A cleaning robot's battery pack goes into a bay from below and is shut in by a screwed door with ribs. Something must take up the play above the pack, so that it neither rattles nor knocks on the bay.
- Pack: two round cells side by side in a shrink sleeve, 98 g. Its top has a flat strip 18.4 mm wide and 68 mm long, and curves down on both sides of it.
- Bay roof: flat ABS, 1.4 mm above that strip when the door is shut.
- The part stays on the roof when the owner changes the pack.
- The pack's size varies by a few tenths of a millimetre.
- Warm while charging; dry.
- Needed: 100,000 a year.

Only something soft can fill a gap that changes with every pack, so I use self-adhesive foam, die cut from sheet. The adhesive side goes on the bay's roof, and the pack can then be changed without touching the pad.

The sheet is 2 mm thick and is squeezed to 1.4, by 30 %. If a pack is 0.3 mm smaller, the foam is still squeezed by 0.3 mm; if it is 0.3 mm larger, the foam goes down to 1.1 mm and the door still closes.

The pad is 16 mm wide, so all of it bears on the 18.4 mm flat strip and none hangs over the cells' curve. At 56 mm long it ends 6 mm short of the pack at each end, which leaves room for placing it by hand. The corners have a 3 mm radius.

The part in CadQuery (millimetres):

```python
"""Battery pad."""

import cadquery as cq

BATTERY_PAD = 2

thickness = BATTERY_PAD

result = (
    cq.Workplane("XY")
    .rect(16, 56)
    .extrude(thickness)
    .edges("|Z")
    .fillet(3)
)
```
